We need a piece that puts a 12 mm model-car wheel on a gear motor's shaft. Datum: the gearbox face, z outward.

The shaft is 4 mm across (3.97 as ground), ends at z = 12 with a 0.3 mm chamfer, and has a flat from z = 4 to the end, 3.5 mm over the flat. Two fixed screw heads beside it reach z = 4.9, out to 11.3 mm from the axis; whatever turns must clear them by at least 1 mm.

The wheel's hexagon socket is 12.25 mm across flats and 4.5 mm deep, and its floor must sit at z = 24. An M4 screw on the axis holds the wheel and enters 4.5 mm.

The wheel carries 10 N at z = 25.5 and up to 0.5 N m, both ways. A user must be able to take the piece off with a screwdriver. Dry rooms, 100,000 a year.

Hexagon bar of 12 mm gives the wheel's flats without milling, so this is a turned part. Brass cuts fast, takes small threads well and doesn't rust.

The blind bore is 6 mm deep. The shaft's end stops on its floor, which sets the position without a gauge: the piece runs from z = 6 to 24 and is 18 mm long. The first 9.5 mm is turned down to 11.5 mm.

An M3 cross hole, 3 mm from the inner end, puts a screw on the shaft's flat at z = 9. Its 5.6 mm head then passes the fixed heads by 1.3 mm. That screw carries the whole torque. At 0.5 N m the edge of its tip, about 1.1 mm off the axis, presses with 440 N, so it must be kept tight.

The outer end has 7 mm of M4 thread for a screw that needs 4.5. About 2.4 mm of solid metal is left between the two bores.

CAD program (build123d, mm):

```python
"""Coupling. z = 0 is its inner end, 6 mm out from the gearbox face."""

from math import cos, radians, tan
from build123d import *

LEAD = 0.3  # lead-in chamfer
DRAFT = 1
M3 = 3
M4 = 4
HEX_AF, HEX_L = 12, 8.5
COUPLING_D, COUPLING_L = 11.5, 18
COUPLING_BORE_L = 6  # the shaft ends on the bore's floor, which keeps the cross screw's head 1.3 off the fixed heads
COUPLING_DRILL, COUPLING_UNREAMED = 3.8, 0.2  # the shaft's chamfer clears what the reamer leaves
WHEEL_THREAD_L, WHEEL_CORE_D, WHEEL_CORE_L = 7, 3.3, 9  # blind M4 for the wheel screw
CROSS_HOLE_Z, CROSS_HOLE_MOUTH = 3, 3.8
SHAFT_D = 4


def lean(height, angle=DRAFT):
    """The rise of a slope of that angle over a length; here, the depth of the drill's point."""
    return abs(height) * tan(radians(angle))


def section(*corners):
    """A half section to revolve, from corners (radius, z), or (radius, z, fillet)."""
    with BuildSketch(Plane.XZ) as half:
        with BuildLine():
            Polyline(*[corner[:2] for corner in corners], close=True)
        make_face()
        for r, z, size in (corner for corner in corners if len(corner) == 3):
            fillet(half.vertices().sort_by_distance((r, z, 0))[0], size)
    return half.sketch


corner, neck = HEX_AF / 2 / cos(radians(30)) + 0.1, COUPLING_L - HEX_L
bevel = (corner - COUPLING_D / 2) * tan(radians(30))
thread_end, core_end = COUPLING_L - WHEEL_THREAD_L, COUPLING_L - WHEEL_CORE_L
thread = [(M4 / 2 + LEAD, COUPLING_L), (M4 / 2, COUPLING_L - LEAD), (M4 / 2, thread_end), (WHEEL_CORE_D / 2, thread_end), (WHEEL_CORE_D / 2, core_end),
          (0, core_end - lean(WHEEL_CORE_D / 2, 20))]
reamed = COUPLING_BORE_L - COUPLING_UNREAMED
bore = [(0, COUPLING_BORE_L), (COUPLING_DRILL / 2, COUPLING_BORE_L), (COUPLING_DRILL / 2, reamed), (SHAFT_D / 2, reamed), (SHAFT_D / 2, LEAD)]
with BuildPart() as coupling:
    with BuildSketch():
        RegularPolygon(HEX_AF / 2, 6, major_radius=False, rotation=30)
    extrude(amount=COUPLING_L)
    turned = section((SHAFT_D / 2 + LEAD, 0), (COUPLING_D / 2 - LEAD, 0), (COUPLING_D / 2, LEAD), (COUPLING_D / 2, neck), (corner, neck + bevel),
                     (corner, COUPLING_L - bevel), (COUPLING_D / 2, COUPLING_L), *thread, *bore)
    revolve(turned, Axis.Z, mode=Mode.INTERSECT)  # reamed 4 for the shaft, tapped M4 from the hexagon's end
    with Locations(Plane.YZ * Pos(0, CROSS_HOLE_Z)):
        Cylinder(M3 / 2, HEX_AF, mode=Mode.SUBTRACT)  # tapped right through
    with Locations(*[Rot(0, 0, angle) * Pos(COUPLING_D / 2, 0, CROSS_HOLE_Z) * Rot(0, 90, 0) for angle in (0, 180)]):
        CounterSinkHole(M3 / 2, CROSS_HOLE_MOUTH / 2, 1, 90)

result = coupling.part
```
